A servo rotor is built from five packs of sheets, stepped round to smooth its torque. You design the sheet for the two end packs: 44 in each, 22 mm long, so 264,000 a year.

Angles are from the key, about the shaft's axis. The shaft seat is 34 mm, with a 10 mm key whose top lies at 20 mm radius. The key has round ends and is 100 mm long, in the middle of the 110 mm stack. Three M4 tie rods run on a 54 mm circle at 60°, 180° and 300°. Six magnets with an inner radius of 35 mm, each covering 50°, are glued on the outside. In one end pack the first magnet is centred at +8°, in the other at −8°.

Each pack passes 9 N m at the peak, with constant reversals. The magnets must sit within 0.15 mm, and the sheet should add no imbalance.

Both end packs can share one sheet if everything but the poles is symmetrical about the key's centreline. Turned over, the sheet then gives −8° for +8°. The rod holes, 4.3 mm, already are.

It is stamped from 0.5 mm M400-50A. The poles' angle is set only by the outer blanking station, so the same die can make the other packs' sheets with that station turned.

Between neighbouring magnets there are 6.1 mm at 35 mm radius. A nib 5.8 mm wide and 0.8 mm high fills each gap and leaves 0.15 mm on either side.

The bore is 33.905 to 33.975 mm, tight on a 34 mm seat, so reversals are carried by the grip and don't hammer the key. The keyway is slightly larger than the key, and stands empty for 5 mm beyond each of its round ends, which leaves that side light by some 110 g mm over the whole stack. Two 2 mm holes in every sheet of the five packs, at 150° either way, take about 120 g mm off the far side. The balance is the stack's, not each sheet's: holes sized for the clearance round the key alone would be too small.

The model, in build123d:

```python
"""Outer skew lamination. The two end packs."""

from math import cos, radians, sin
from build123d import *

SHEET = 0.5
SLOTS = 18
SLOT_PITCH = 360 / SLOTS
POLES, CORE_D, CORE_BORE = 6, 70, 33.95       # tight on the shaft, so that reversals don't hammer the key
MAGNET_RINGS = 5
SKEW_STEP = SLOT_PITCH / MAGNET_RINGS
NIB_W, NIB_H, NIB_R = 5.8, 0.8, 0.25            # nibs on the sheets place each magnet within 0.15
BALANCE_D, BALANCE_R, BALANCE_TURN = 2, 26, 150     # two holes in the sheets make up for the voids round the key
RODS = 3
ROD_CIRCLE = 54
ROD_TURN = 60
ROD_HOLE = 4.3
KEY_W = 10
KEYWAY_TOP = 20.3


def polar(radius, angle, z=0):
    return Vector(radius * cos(radians(angle)), radius * sin(radians(angle)), z)


def rod_places():
    return PolarLocations(ROD_CIRCLE / 2, RODS, ROD_TURN)


def balance_places():
    return [polar(BALANCE_R, side * BALANCE_TURN) for side in (1, -1)]


skew = 2 * SKEW_STEP

with BuildPart() as lamination:
    with BuildSketch() as sheet:
        Circle(CORE_D / 2)
        with PolarLocations(CORE_D / 2, POLES, skew + 180 / POLES):
            Rectangle(2 * NIB_H, NIB_W)
        fillet([v for v in sheet.vertices() if abs(v.Y) > 0.01], NIB_R)
        Circle(CORE_BORE / 2, mode=Mode.SUBTRACT)
        RectangleRounded(KEYWAY_TOP, KEY_W + 0.04, 0.3, align=(Align.MIN, Align.CENTER), mode=Mode.SUBTRACT)
        with rod_places():
            Circle(ROD_HOLE / 2, mode=Mode.SUBTRACT)
        with Locations(*balance_places()):
            Circle(BALANCE_D / 2, mode=Mode.SUBTRACT)
    extrude(amount=SHEET)

result = lamination.part
```
